Tension springs hold the rods of a delta robot on their balls. Each spring pulls on a wire bail that straddles the rod, and the bail needs a pivot through the rod.

Datum: the rod's axis. The rod is 10 mm across, with a 3.1 mm cross hole that also passes through a metal spigot inside. The bail's two eyes lie 8 mm to either side. They are bent from 1.5 mm wire and are 3.2 mm wide inside.

The spring pulls with about 20 N, half on each eye, and the bail swivels a little with every move. It must not come off while the robot runs. The pivot is put in from one side, with the bail held in place. 120 a year, indoors.

A headed pin does this. It is turned from 303 stainless bar, which machines freely and does not rust under the swivelling eyes.

The shank is 3 mm, a close fit in the rod and the eyes, and is bonded into the rod. Each eye pulls with 10 N, 3 mm outside the rod's surface: 30 N mm on a 3 mm pin gives 11 MPa.

The pin is 25 mm long and stands out 7.5 mm on both sides. Only one end has a head, 5 mm across and 2 mm thick. The plain end needs none: the bail can shift 2.25 mm until an eye meets the rod, and the other eye then ends at 11 mm, still short of the pin's end at 12.5 mm. So the pin goes in from one side and nothing has to be riveted. Small chamfers lead it through the eyes.

CAD program (build123d, mm):

```python
"""Spring pin."""

from build123d import *

PIN_D = 3
PIN_L = 25
LEAD_IN = 0.5


def polygon(points, plane=Plane.XY):
    with BuildSketch(plane) as shape:
        with BuildLine():
            Polyline(*points, close=True)
        make_face()
    return shape.sketch


def half_section(points):
    return polygon(points, Plane.XZ)


SPRING_PIN = [(0, -PIN_L / 2), (PIN_D / 2 - 0.3, -PIN_L / 2), (PIN_D / 2, 0.3 - PIN_L / 2), (PIN_D / 2, PIN_L / 2 - 2), (2.5, PIN_L / 2 - 2), (2.5, PIN_L / 2 - LEAD_IN), (2.5 - LEAD_IN, PIN_L / 2), (0, PIN_L / 2)]

with BuildPart() as pin:
    revolve(half_section(SPRING_PIN), Axis.Z)

result = pin.part
```
